- Carries a whole robot arm on its mounting and houses the supply inlet.
- Datum: centre of the mounting face, z up, angles from x.
- Arm, at z = 120: a spigot 133.9 mm across and 19 mm long, with a 1.5 mm O-ring in the 2 mm chamfer round its end, twelve M6 threads at z = 108 every 30°, and a 4 mm dowel on a 123 mm circle at 105°. A cover band of 145 mm bore, 149 mm outside, hides the screws; four M2 screws at z = 105, from 45° in steps of 90°, hold it.
- Mounting: six M10 screws with 20 mm washers on a 190 mm circle, from 30° in steps of 60°; 6 mm dowels at 0° and 120°. Bases must be interchangeable.
- Underneath: a 151 mm cover, 3.8 mm thick with its gasket, six M3 screws on a 141 mm circle, holding a 100 mm circuit board.
- Inlet at 180°, z = 23: a 40 mm square flange, M3 screws 32 mm apart, and behind it a collar 19 mm across and 4 mm long.
- Load: 480 N m tipping or turning. IP65. 200 a year.

A hollow body with a wide foot and a narrow top suits a sand casting in A356. One core forms the inside, and the faces that meet other pieces are milled. At 200 a year a pattern pays where a die would not.

The socket is bored 134 mm, with a wall of 5.5 mm inside the band's 145 mm seat. Even if the twelve countersinks are taken as cut right through, the peak load gives about 10 MPa there. Below, the body widens to a 214 mm foot with walls of roughly 5 to 7 mm.

Six scallops, 26 mm wide at the foot and drafted 4°, let washer and key reach the M10 screws from above. The metal under each washer is 15 mm thick. One dowel enters a reamed hole. The other enters a slot that points at the first, so small differences in spacing don't stop a base from fitting. A flat pad carries the inlet, and a recess 4 mm deep takes the cover and gasket.

The model, in CadQuery:

```python
"""Base."""

import math
import cadquery as cq

SIZES = LARGE, MEDIUM, SMALL = 0, 1, 2
CLOSE = 0.02  # play of the second foot dowel across its slot
PIN_PLAY = 0.05  # round a pin in a piece that a pilot centres and the pin only clocks
LEAD_IN = 0.5
PITCH = {2: 0.4, 2.5: 0.45, 3: 0.5, 4: 0.7, 5: 0.8, 6: 1, 8: 1.25, 10: 1.5, 12: 1.75}
CLEAR = {2: 2.4, 2.5: 2.9, 3: 3.4, 4: 4.5, 5: 5.5, 6: 6.6, 8: 9, 10: 11}
SUNK_HEAD = 2.24  # ISO 10642: head over thread
DRILL_POINT = 118
OUTER_D = (149, 120, 88)
BAND_W = (20, 20, 15)
BAND_T = 2
BAND_M, BAND_EDGE, BAND_PAIR = 2, 5, 7.5  # thread; distance from the edge; angle beside a wrist band's joint
SEAM_GAP = 0.5
SPIGOT_D = (134, 104, 74)
SPIGOT_L = (19, 19, 14.5)
SHOULDER_BORE = (114, 84, 56)
SHOULDER_T = 8
RADIAL_M = (6, 5, 4)
RADIAL_N, RADIAL_START = (12, 12, 8), (0, 0, 22.5)
RADIAL_Z = (-12, -11, -8.5)
RADIAL_SINK = 0.5  # the heads lie so far under the band
DOWEL_D, DOWEL_L = (4, 3, 3), 8
DOWEL_PCD, DOWEL_TURN = (123, 94, 65), (15, 15, 0)
FOOT_D, FOOT_H, CONE_TOP, BASE_H = 214, 15, 88, 120
FOOT_PCD, FOOT_M, FOOT_N, FOOT_TURN, FOOT_SEAT = 190, 10, 6, 30, (20.5, 1.6)
FOOT_DOWEL_D, FOOT_DOWEL_L, FOOT_DOWEL_TURNS = 6, 12, (0, 120)
FOOT_SLOT = (2, FOOT_DOWEL_D + CLOSE, FOOT_DOWEL_L / 2 + 0.5)  # for the second dowel: between its centres, wide and deep
POCKET_W, POCKET_DRAFT, POCKET_FLARE, POCKET_ROUND = 26, 4, 12, 3
BASE_WALL, BASE_FLOOR, BASE_MOUTH, BASE_DRAFT = 6, 12, 130, 1.5
COVER_PCD = 141
COVER_RECESS = (152, 4)
PAD_R, PAD_W, PAD_H = 111, 43, 44
TRUNK_Z = 23
TRUNK_BORE = 20
TRUNK_SCREWS = 32


def each(rule):
    return tuple(rule(s) for s in SIZES)


NECK_D = each(lambda s: OUTER_D[s] - 2 * BAND_T)
X, Y, Z = cq.Vector(1, 0, 0), cq.Vector(0, 1, 0), cq.Vector(0, 0, 1)


def frame(origin, z_dir, x_dir):
    return cq.Plane(origin, x_dir, z_dir).location


def turn_z(angle):
    return cq.Location((0, 0, 0), (0, 0, angle))


def tan(degrees):
    return math.tan(math.radians(degrees))


BASE_SOCKET = cq.Location((0, 0, BASE_H), (0, 0, 90))
TRUNK_SEAT = frame((-PAD_R, 0, TRUNK_Z), -X, -Y)


def section(*corners):
    """Half section of a round piece as (radius, z), from corners (diameter, z) or (diameter, z, chamfer)."""
    points, out = [cq.Vector(c[0] / 2, c[1]) for c in corners], []
    for k, corner in enumerate(corners):
        here, neighbours = points[k], (points[k - 1], points[(k + 1) % len(points)])
        out += [here + (p - here).normalized() * corner[2] for p in neighbours] if len(corner) == 3 else [here]
    return [(round(p.x, 4), round(p.y, 4)) for p in out]


def turned(points):
    return cq.Workplane("XZ").polyline(points).close().revolve(360, (0, 0, 0), (0, 1, 0))


def spaced(count, start=0):
    return [start + k * 360 / count for k in range(count)]


def on_face(pcd, turns, z, looks=1):
    """Places on a bolt circle; their z points out of the face, which looks along +z or -z."""
    return [turn_z(turn) * frame((pcd / 2, 0, z), Z * looks, X) for turn in turns]


def on_rim(d, turns, z):
    return [turn_z(turn) * frame((d / 2, 0, z), X, Z) for turn in turns]


def hole(kind, d, depth, blind=False, sink=0, well=()):
    """The cutter of a hole. kind: "drill", "tap" or "ream"; sink: a countersink's diameter; well: a counterbore's diameter and depth."""
    wide = well[0] if well else d
    mouth = [(sink + 2, 1), (wide, (wide - sink) / 2)] if sink else [(wide, 1)]
    if well:
        mouth += [(wide, -well[1]), (d, -well[1])]
    end = [(0, -depth)]
    if blind:
        drill_d, drill_depth = d, depth
        if kind == "tap":
            drill_d, drill_depth = round(d - PITCH[d], 2), depth + 2 * PITCH[d]
        elif kind == "ream":
            drill_d, drill_depth = round(d - 0.2, 1), depth + 1.0
        point = drill_depth + drill_d / 2 / tan(DRILL_POINT / 2)
        end = [(drill_d, -depth), (drill_d, -drill_depth), (0, -point)]
    return turned(section((0, 1), *mouth, (d, -depth), *end)).val()


def drill(body, patterns):
    """Cut patterns of like holes, each given as (places, cutter)."""
    for places, cutter in patterns:
        for place in places:
            body = body.cut(cutter.moved(place))
    return body


def radial_turns(s):
    return spaced(RADIAL_N[s], RADIAL_START[s])


def band_screws(s, d, joints=(90, 270)):
    """Places of a band's screws on the diameter d: wrist bands have one on each side of each joint."""
    if s == SMALL:
        return on_rim(d, [joint + side * BAND_PAIR for joint in joints for side in (-1, 1)], RADIAL_Z[s])
    return on_rim(d, spaced(4, 45), BAND_EDGE - BAND_W[s])


def socket_holes(s, joints=(90, 270)):
    """Radial screws, band screws and the clocking dowel."""
    m, through = RADIAL_M[s], (NECK_D[s] - SPIGOT_D[s]) / 2 + 0.5
    return [
        (on_rim(NECK_D[s], radial_turns(s), RADIAL_Z[s]), hole("drill", CLEAR[m], through, sink=SUNK_HEAD * m + 2 * RADIAL_SINK)),
        (band_screws(s, NECK_D[s], joints), hole("tap", BAND_M, through)),
        (on_face(DOWEL_PCD[s], [DOWEL_TURN[s]], -SPIGOT_L[s]), hole("ream", DOWEL_D[s] + PIN_PLAY, DOWEL_L / 2 + 0.5, blind=True)),
    ]


def neck(s):
    """The socket's outside, which the band covers."""
    return turned(section((0, -SEAM_GAP), (NECK_D[s], -SEAM_GAP, 0.3), (NECK_D[s], -BAND_W[s]), (0, -BAND_W[s])))


def socket_bore(s):
    mouth = [(0, 1), (SPIGOT_D[s] + 2 * LEAD_IN, 1), (SPIGOT_D[s] + 2 * LEAD_IN, -SEAM_GAP), (SPIGOT_D[s], -SEAM_GAP - LEAD_IN)]
    return turned(section(*mouth, (SPIGOT_D[s], -SPIGOT_L[s]), (0, -SPIGOT_L[s])))


def foot_turns():
    return spaced(FOOT_N, FOOT_TURN)


def base_pockets(grow, floor):
    """The six scallops round the foot screws, or bodies so much larger."""
    sections = []
    flare = math.radians(POCKET_FLARE)
    for z in (floor, BASE_H):
        r = POCKET_W / 2 + grow + (z - FOOT_H) * tan(POCKET_DRAFT)
        root = (FOOT_PCD / 2 - r * math.sin(flare), r * math.cos(flare))
        lip = (root[0] + math.cos(flare) * POCKET_W, root[1] + math.sin(flare) * POCKET_W)
        wall = (
            cq.Workplane("XY", origin=(0, 0, z))
            .moveTo(root[0], -root[1])
            .threePointArc((FOOT_PCD / 2 - r, 0), root)
            .lineTo(*lip)
            .lineTo(lip[0], -lip[1])
            .close()
        )
        sections.append(wall.val())
    pocket = cq.Solid.makeLoft(sections, True)
    return cq.Compound.makeCompound([pocket.moved(turn_z(turn)) for turn in foot_turns()])


def base_pad(reach):
    """The pad for the trunk socket, with draft on its flanks."""
    sections = []
    for x, high in ((-reach, PAD_H), (-OUTER_D[LARGE] / 2, PAD_H + 6)):
        foot, top = PAD_W / 2 + PAD_H * tan(BASE_DRAFT), PAD_W / 2 + (PAD_H - high) * tan(BASE_DRAFT)
        corners = [(x, -foot, 0), (x, foot, 0), (x, top, high), (x, -top, high)]
        sections.append(cq.Wire.makePolygon([cq.Vector(*c) for c in corners], close=True))
    return cq.Solid.makeLoft(sections, True)


def base_skin():
    rim, top = FOOT_D - 2 * FOOT_H * tan(BASE_DRAFT), BASE_H - BAND_W[LARGE]
    points = section((0, 0), (FOOT_D, 0), (rim, FOOT_H), (OUTER_D[LARGE] + 1, CONE_TOP), (OUTER_D[LARGE], top), (0, top))
    # round the two ends of the cone
    profile = (
        cq.Sketch()
        .polygon(points + points[:1])
        .vertices(cq.selectors.BoxSelector((1, FOOT_H - 1, -1), (FOOT_D, CONE_TOP + 1, 1)))
        .fillet(3)
    )
    return (
        cq.Workplane("XZ")
        .placeSketch(profile)
        .revolve(360, (0, 0, 0), (0, 1, 0))
        .cut(base_pockets(0, FOOT_H + FOOT_SEAT[1]))
        .edges()
        .filter(lambda e: e.geomType() not in ("CIRCLE", "LINE"))
        .fillet(POCKET_ROUND)
        .union(base_pad(PAD_R))
    )


def base_room():
    shoulder = BASE_H - SPIGOT_L[LARGE] - SHOULDER_T
    lean = (FOOT_D - OUTER_D[LARGE]) / (CONE_TOP - FOOT_H)
    wide, knee = FOOT_D - 2 * BASE_WALL - 3, CONE_TOP - 10
    points = section((0, 0), (BASE_MOUTH, 0), (BASE_MOUTH, BASE_FLOOR), (wide, BASE_FLOOR + 1), (wide, FOOT_H + 1), (wide - lean * (knee - FOOT_H - 1), knee),
                     (SHOULDER_BORE[LARGE], shoulder), (SHOULDER_BORE[LARGE], BASE_H), (0, BASE_H))
    return turned(points).cut(base_pockets(BASE_WALL - 1, 0))


def trunk_screws(z=0):
    return [TRUNK_SEAT * p for p in on_face(TRUNK_SCREWS * math.sqrt(2), spaced(4, 45), z)]


def base_underside_holes():
    """The first dowel and the cover screws."""
    return [
        (on_face(FOOT_PCD, FOOT_DOWEL_TURNS[:1], 0, -1), hole("ream", FOOT_DOWEL_D, FOOT_DOWEL_L / 2 + 0.5, blind=True)),
        (on_face(COVER_PCD, spaced(6), COVER_RECESS[1], -1), hole("tap", 3, 5, blind=True)),
    ]


def foot_slot():
    """The second dowel's slot points at the first dowel, so that any base goes on any plate."""
    first, second = (cq.Vector(*p.toTuple()[0]) for p in on_face(FOOT_PCD, FOOT_DOWEL_TURNS, 0))
    between, width, depth = FOOT_SLOT
    return cq.Workplane(cq.Plane(second, first - second, -Z)).slot2D(between + width, width).extrude(-depth)


def base_foot_holes():
    seat = FOOT_H + FOOT_SEAT[1]
    return [(on_face(FOOT_PCD, foot_turns(), seat), hole("drill", CLEAR[FOOT_M], seat, well=FOOT_SEAT))]


def base_pad_holes():
    """The trunk bore and the trunk socket screws."""
    return [([TRUNK_SEAT], hole("drill", TRUNK_BORE, 26)), (trunk_screws(), hole("tap", 3, 6, blind=True))]


def base_socket_holes():
    return [([BASE_SOCKET * p for p in places], cutter) for places, cutter in socket_holes(LARGE)]


def make_base():
    base = (
        base_skin()
        .union(neck(LARGE).val().moved(BASE_SOCKET))
        .cut(base_room())
        .cut(socket_bore(LARGE).val().moved(BASE_SOCKET))
        .cut(cq.Workplane("XY").circle(COVER_RECESS[0] / 2).extrude(COVER_RECESS[1]))
        .cut(foot_slot())
    )
    return drill(base, base_underside_holes() + base_foot_holes() + base_pad_holes() + base_socket_holes())


result = make_base()
```
